A small humanoid robot carries its controller on its back, and it often falls on it. This cover guards the board.

Datum: midway between the leg axes; x sideways, y rearward, z up.

- Chest frame: side flanges with outer faces at x ±51.3, tapped M2 at y 25.5, z 44 and 82. The deck's top is at z 88, its sides at x ±52.5, and they end at y 18.3.
- Board: 90 wide, z 28 to 84, rear face at y 27.1. Plugs and leads reach y 52.5.
- A switch and sockets at the board's top edge are used from above with the cover on. Leads to the legs leave below.
- On each side an arm's lead comes out through a Ø6.6 rubber bushing at y 37, z 53, which is in place before the cover goes on.
- The board's warmth has to escape.
- Robot mass 1.8 kg; indoor use.
- 2,000 a year.

A plain shell is enough here, so I take 1.2 mm 5052-H32, laser-cut, folded and powder-coated. The back stands at y 54, and its inner face clears the leads by 0.3 mm, which is tight.

The sides turn forward in two bends with a 35° facet between them. The facets take the sharp corners off the places that land first, and they stiffen the back. The sides then run flush with the deck at x ±52.5 and stop at y 18.6. They are screwed to the flanges through 2.6 mm holes that take up the bends.

The top stays open for the fingers, except for a 10 mm lip that stiffens the edge. Below, the cover is open for the leads. Five slots, 44 × 2.6 mm, let warm air out.

The arm's bushing is already there when the cover slides on. So each side has a notch 7 mm wide, open at the front edge, that runs back to y 40.5.

The part in CadQuery (millimetres):

```python
"""Back cover. Guards the controller. Drawn facing forward, half a turn about z from where it sits, so the brief's y is -y here. It is open above for the switch and sockets, and below for the leads."""

import math
import cadquery as cq

SKIN = 1.2  # this cover
RELIEF = 1.6  # slot beside a bend that ends inside a wall
SEAM_GAP = 0.2  # where a free edge meets another wall
M2_LOOSE = 2.6
CASE_FACE = 18.5  # the cover's sides stop 0.1 behind this
SIDE_X, DECK_Z, WAIST_Z = 52.5, 88, 35
COVER_SCREW_Y, COVER_SCREW_Z = 25.5, (44, 82)
GRIP_BORE = 3
ARM_LEAD_AT = (37, 53)
GROMMET_LIP = 1.8
BACK_Y, BACK_HALF, BACK_FACET = 54, 44, 35
BACK_FOOT, BACK_CORNER_Z = (30, 24), 30  # the back cover's lower edge
BACK_LIP, LIP_SLOT, LIP_SLOT_PITCH = 10, (19, 2.6), 26
VENT, VENTS, VENT_PITCH, VENT_Z = (44, 2.6), 5, 6, 58


def sin(angle):
    return math.sin(math.radians(angle))


def cos(angle):
    return math.cos(math.radians(angle))


def tan(angle):
    return math.tan(math.radians(angle))


def sheet(plane, *corners):
    """A flat wall on `plane` through corners (x, y), or (x, y, radius) where they are rounded."""
    wall = cq.Workplane(plane).polyline([c[:2] for c in corners]).close().extrude(SKIN)
    for x, y, radius in (c for c in corners if len(c) == 3):
        middle = plane.toWorldCoords((x, y, SKIN / 2)).toTuple()
        wall = wall.edges(cq.selectors.NearestToPointSelector(middle)).fillet(radius)
    return wall


def setback(angle):
    """From a bend's sharp corner to where its radius begins, on the outside of the bend."""
    return 2 * SKIN * tan(angle / 2)


def fold(wall, at, heading, span, angle):
    """A bend in the wall that stands on the plane `wall`. The sharp corner passes through `at`; the wall runs into it along `heading`.
    Gives the bend and the flange's plane: origin on the corner, x along the bend (as `span`), y away from it."""
    corner = wall.location * cq.Location((*at, 0), (0, 0, 1), heading - 90)
    start = corner * cq.Location((0, -setback(angle), 0))
    bend = (
        cq.Workplane("XZ")
        .polyline([(span[0], 0), (span[1], 0), (span[1], SKIN), (span[0], SKIN)])
        .close()
        .revolve(angle, (0, 2 * SKIN), (1, 2 * SKIN))
    )
    flange = cq.Plane(corner * cq.Location((0, 0, 0), (1, 0, 0), angle))
    return bend.val().moved(start), flange


THIN_BEND = setback(90)
BACK_PLANE = cq.Plane((0, -BACK_Y, 0), (-1, 0, 0), (0, 1, 0))

flat, top = BACK_HALF - setback(BACK_FACET), DECK_Z - THIN_BEND
lip_to, deep = flat - RELIEF, BACK_Y - CASE_FACE - 0.1

# half of the back, with its vents
back_wall = (
    sheet(
        BACK_PLANE,
        (0, BACK_FOOT[1]),
        (-BACK_FOOT[0], BACK_FOOT[1], 6),
        (-flat, BACK_CORNER_Z),
        (-flat, top),
        (0, top),
    )
    .center(0, VENT_Z)
    .rarray(1, VENT_PITCH, 1, VENTS)
    .slot2D(*VENT)
    .cutBlind(SKIN)
)

# facet
wide = (SIDE_X - BACK_HALF) / cos(BACK_FACET)
turn, square = setback(BACK_FACET), setback(90 - BACK_FACET)
facet_bend, facet = fold(BACK_PLANE, (-BACK_HALF, 0), 180, (BACK_CORNER_Z, DECK_Z), BACK_FACET)
facet_wall = sheet(
    facet,
    (BACK_CORNER_Z, turn),
    (DECK_Z, turn),
    (DECK_Z, wide - square),
    (WAIST_Z, wide - square),
)

# side
side_bend, side = fold(facet, (0, wide), 90, (WAIST_Z, DECK_Z), 90 - BACK_FACET)
long = deep - wide * sin(BACK_FACET)
(y, z), origin, room = ARM_LEAD_AT, long - deep + BACK_Y, GRIP_BORE / 2 + GROMMET_LIP + SEAM_GAP
low, high, back = z - room, z + room, y + room
notch = [(high, long, 1), (high, origin - back, 3), (low, origin - back, 3), (low, long, 1)]  # round an arm's grommet
side_wall = (
    sheet(side, (WAIST_Z, square), (DECK_Z, square), (DECK_Z, long, 0.6), *notch, (WAIST_Z, long, 0.6))
    .pushPoints([(screw_z, origin - COVER_SCREW_Y) for screw_z in COVER_SCREW_Z])
    .circle(M2_LOOSE / 2)
    .cutBlind(SKIN)
)

# lip
lip_bend, lip = fold(BACK_PLANE, (0, DECK_Z), 90, (-lip_to, 0), 90)
lip_wall = (
    sheet(lip, (0, THIN_BEND), (-lip_to, THIN_BEND), (-lip_to, BACK_LIP, 2), (0, BACK_LIP))
    .center(0, BACK_LIP - 2 - LIP_SLOT[1] / 2)
    .rarray(LIP_SLOT_PITCH, 1, 3, 1)
    .slot2D(*LIP_SLOT)
    .cutBlind(SKIN)
)

cover = (
    back_wall.union(facet_bend)
    .union(facet_wall)
    .union(side_bend)
    .union(side_wall)
    .union(lip_bend)
    .union(lip_wall)
    .mirror("YZ", union=True)
)

result = cover
```
